An engine turns this gear, which pumps oil together with an equal gear beside it. Datum: mid-width of the teeth, z toward the engine.

- Mating gear at 34 centres; both run in 40 mm bores.
- Displacement of the pair: 24 cm³ a turn or more.
- Floating blocks hold the end faces; there is 40.2 between them, with 0.1 to 0.3 of float wanted. Their bores at the gear are 23.
- Bushes 22 bore, 20 long, from z ±21.3 to ±41.3. A wall stands at z -42.
- A 22 mm lip seal bears at about z 52; the shaft enters both front bush and seal from behind.
- Engine hub: SAE B spline, 13 teeth, 16/32 pitch, 30°, ending at z 103.2.
- Rear end: internal spline, 12 teeth, 24/48 pitch.
- Torque 80 Nm, peaks 99; side load 22 kN, peaks 27.
- Up to 2,200 rpm in oil.
- 20,000 a year.

Everything ahead of the teeth must pass a 22 mm bush, so the spline is 21.8 outside and the journals are 21.95. Gear and shaft are one piece, turned from 20MnCr5 bar, hobbed, case-hardened and ground.

Eleven teeth of module 3, 40 wide, with 39.94 tips, give 26.0 cm³ a turn. The root circle is kept at 27.5, which leaves a 2.25 sealing land outside the blocks' bores.

Undercuts of 21.3 beside the teeth let the grinding wheel run out. There, 13.6 kN from a bush at 11.3 lever bends the shaft at 162 MPa in peaks, before notch effects.

Ahead of the seal's land a cone drops to an 18.2 neck. It opens the lip gently and gives the spline hob its run-out. The neck twists at 84 MPa under 99 Nm.

The rear socket is 12 deep, with a chip groove for the broach and 3.7 of wall round it. A 60° seat outside its teeth keeps a centre for grinding.

The model, in FreeCAD:

```python
"""Drive gear."""

import math
import FreeCAD as App
import Part
from FreeCAD import Vector

TEETH, MODULE, PRESSURE_ANGLE, SHIFT = 11, 3, 20, 0.18
GEAR_W = 40
THINNING = 0.08
ROOT_FILLET = 1.2
CHAMBER_D, BUSH_D = 40, 22
TIP_D = CHAMBER_D - 0.06  # in running in, the tips wipe their own track on the inlet side
JOURNAL_D, JOURNAL_L = BUSH_D - 0.05, 21.5
ROOT_D = 27.5  # shallow, for a wide sealing land round the journals
UNDERCUT_D, UNDERCUT_W, UNDERCUT_R, END_CHAMFER = 21.3, 2.5, 0.5, 0.8  # run-out for the grinding wheel
CENTRE_HOLE_D = 5  # 60 degrees, for turning and grinding
SPLINE_MODULE, SPLINE_ANGLE = 25.4 / 16, 30
SPLINE_TEETH, SPLINE_D, SPLINE_ROOT_D, SPLINE_THINNING = 13, 21.8, 18.4, 0.05
SHAFT_OUT, SPLINE_CHAMFER = 41.2, 1
SPLINE_L = 33.3
NECK_D, NECK_L, LEAD_IN_L = 18.2, 9, 5  # hob run-out, and a cone that opens the seal's lip
SOCKET_MODULE, SOCKET_TEETH, SOCKET_D, SOCKET_CORE_D = 25.4 / 24, 12, 14.1, 11.7
SOCKET_L, SOCKET_CORE_L, SOCKET_FILLET, DRILL_POINT = 12, 16, 0.2, 118
CHIP_GROOVE_D, CHIP_GROOVE_W, SOCKET_CENTRE_D = 14.5, 3, 16.5  # run-out for the broach, and a 60 degree seat outside its teeth
BODY_L = 84
FLANGE_T = 20
MIDDLE = FLANGE_T + BODY_L / 2  # gears and ports, behind the mounting face
SHAFT_END = MIDDLE + SHAFT_OUT
JOURNAL_END = GEAR_W / 2 + JOURNAL_L
SPLINE_START = SHAFT_END - SPLINE_L
LAND_END = SPLINE_START - NECK_L - LEAD_IN_L


def tan(degrees):
    return math.tan(math.radians(degrees))


def polar(r, angle):
    return Vector(r * math.cos(angle), r * math.sin(angle), 0)


def turned(points):
    """A solid of revolution about z, from (radius, z) corners."""
    corners = [Vector(r, 0, z) for r, z in points]
    face = Part.Face(Part.makePolygon(corners + corners[:1]))
    return face.revolve(Vector(0, 0, 0), Vector(0, 0, 1), 360)


def rounding(centre, start, end):
    """The short arc about centre, from start to end."""
    outward = (start + end - centre * 2).normalize()
    return Part.Arc(start, centre + outward * (start - centre).Length, end).toShape()


def involute_outline(teeth, module, angle, extra, tip_d, root_d, tip_fillet=0, root_fillet=0):
    """Involute teeth, the first on +x, thicker than half the pitch by extra.

    A root fillet needs a root circle inside the base circle.
    """
    pitch_r, root_r, tip_r = teeth * module / 2, root_d / 2, tip_d / 2
    base_r = pitch_r * math.cos(math.radians(angle))
    base_half = math.pi / (2 * teeth) + extra / (2 * pitch_r) + tan(angle) - math.radians(angle)
    first = math.sqrt(max((root_r / base_r) ** 2 - 1, 0))
    last = (tip_fillet + math.sqrt((tip_r - tip_fillet) ** 2 - base_r ** 2)) / base_r  # where the tip fillet begins
    rolls = [first + (last - first) * k / 6 for k in range(7)]
    flank = [(base_r * math.hypot(1, t), base_half - t + math.atan(t)) for t in rolls]
    foot, step = flank[0][1], 2 * math.pi / teeth
    top = base_half - last + math.atan(last - tip_fillet / base_r)
    turn = math.asin(root_fillet / (root_r + root_fillet))
    line_r = (root_r + root_fillet) * math.cos(turn)
    edges = []
    for at in (k * step for k in range(teeth)):
        for side in (-1, 1):
            curve = Part.BSplineCurve()
            curve.interpolate([polar(r, at + side * half) for r, half in flank])
            edges.append(curve.toShape())
            if root_r < base_r:
                edges.append(Part.makeLine(polar(line_r, at + side * foot), polar(base_r, at + side * foot)))
            if root_fillet:
                a = at + side * (foot + turn)
                edges.append(rounding(polar(root_r + root_fillet, a), polar(root_r, a), polar(line_r, at + side * foot)))
            if tip_fillet:
                a = at + side * top
                edges.append(rounding(polar(tip_r - tip_fillet, a), polar(flank[-1][0], at + side * flank[-1][1]), polar(tip_r, a)))
        edges.append(Part.Arc(*[polar(tip_r, at + a) for a in (-top, 0, top)]).toShape())
        edges.append(Part.Arc(*[polar(root_r, at + a) for a in (foot + turn, step / 2, step - foot - turn)]).toShape())
    return Part.Face(Part.Wire(Part.sortEdges(edges)[0]))


def journal_profile():
    """(radius, z) of a short journal, from the gear's face to its end."""
    r = JOURNAL_D / 2
    return [(r, GEAR_W / 2), (r, JOURNAL_END - END_CHAMFER), (r - END_CHAMFER, JOURNAL_END)]


def shaft_profile():
    """The same for the drive end: journal and seal land, lead-in, neck, spline."""
    r, neck, spline = JOURNAL_D / 2, NECK_D / 2, SPLINE_D / 2
    return [(r, GEAR_W / 2), (r, LAND_END), (neck, LAND_END + LEAD_IN_L),
            (neck, SPLINE_START - (spline - neck) / tan(30)), (spline, SPLINE_START),
            (spline, SHAFT_END - SPLINE_CHAMFER), (spline - SPLINE_CHAMFER, SHAFT_END)]


def stub(profile, centre_d):
    """One end of a gear, with its grinding undercut and centre hole."""
    (r, face), end = profile[0], profile[-1][1]
    foot = UNDERCUT_D / 2
    undercut = [(foot + 1, face), (foot, face), (foot, face + UNDERCUT_W / 2), (r, face + UNDERCUT_W)]
    shaft = turned([(0, 0), (foot + 1, 0), *undercut, *profile[1:], (centre_d / 2, end), (0, end - centre_d / 2 / tan(30))])
    corner = [e for e in shaft.Edges if isinstance(e.Curve, Part.Circle)
              and abs(e.Curve.Radius - foot) < 0.01 and abs(e.Curve.Center.z - face) < 0.01]
    return shaft.makeFillet(UNDERCUT_R, corner)


def gear_with(front, rear_centre_d):
    teeth = involute_outline(TEETH, MODULE, PRESSURE_ANGLE, 2 * SHIFT * MODULE * tan(PRESSURE_ANGLE) - THINNING, TIP_D, ROOT_D,
                             root_fillet=ROOT_FILLET)
    gear = teeth.extrude(Vector(0, 0, GEAR_W / 2)).fuse(teeth.extrude(Vector(0, 0, -GEAR_W / 2))).removeSplitter()
    rear = stub(journal_profile(), rear_centre_d).rotated(Vector(0, 0, 0), Vector(1, 0, 0), 180)
    return gear.fuse([stub(front, CENTRE_HOLE_D), rear]).removeSplitter()


def socket_outline():
    return involute_outline(SOCKET_TEETH, SOCKET_MODULE, SPLINE_ANGLE, SPLINE_THINNING, SOCKET_D, SOCKET_CORE_D - 0.2,
                            tip_fillet=SOCKET_FILLET)


spline = involute_outline(SPLINE_TEETH, SPLINE_MODULE, SPLINE_ANGLE, -SPLINE_THINNING, SPLINE_D + 0.2, SPLINE_ROOT_D)
gear = gear_with(shaft_profile(), SOCKET_CENTRE_D)

# gaps of the spline
gaps_l = SPLINE_L + NECK_L
gaps_start = Vector(0, 0, SHAFT_END - gaps_l)
spline = spline.rotated(Vector(0, 0, 0), Vector(0, 0, 1), 180).translated(gaps_start)
gaps = Part.makeCylinder(SPLINE_D, gaps_l, gaps_start).cut(spline.extrude(Vector(0, 0, gaps_l)))
gear = gear.cut(gaps)

core, floor = SOCKET_CORE_D / 2, SOCKET_CORE_L - JOURNAL_END
gear = gear.cut(turned([(0, -JOURNAL_END), (core, -JOURNAL_END), (core, floor), (0, floor + core / tan(DRILL_POINT / 2))]))
socket = socket_outline().translated(Vector(0, 0, -JOURNAL_END))
gear = gear.cut(socket.extrude(Vector(0, 0, SOCKET_L)))
gear = gear.cut(Part.makeCylinder(CHIP_GROOVE_D / 2, CHIP_GROOVE_W, Vector(0, 0, SOCKET_L - JOURNAL_END)))

result = gear
Part.show(result)
```
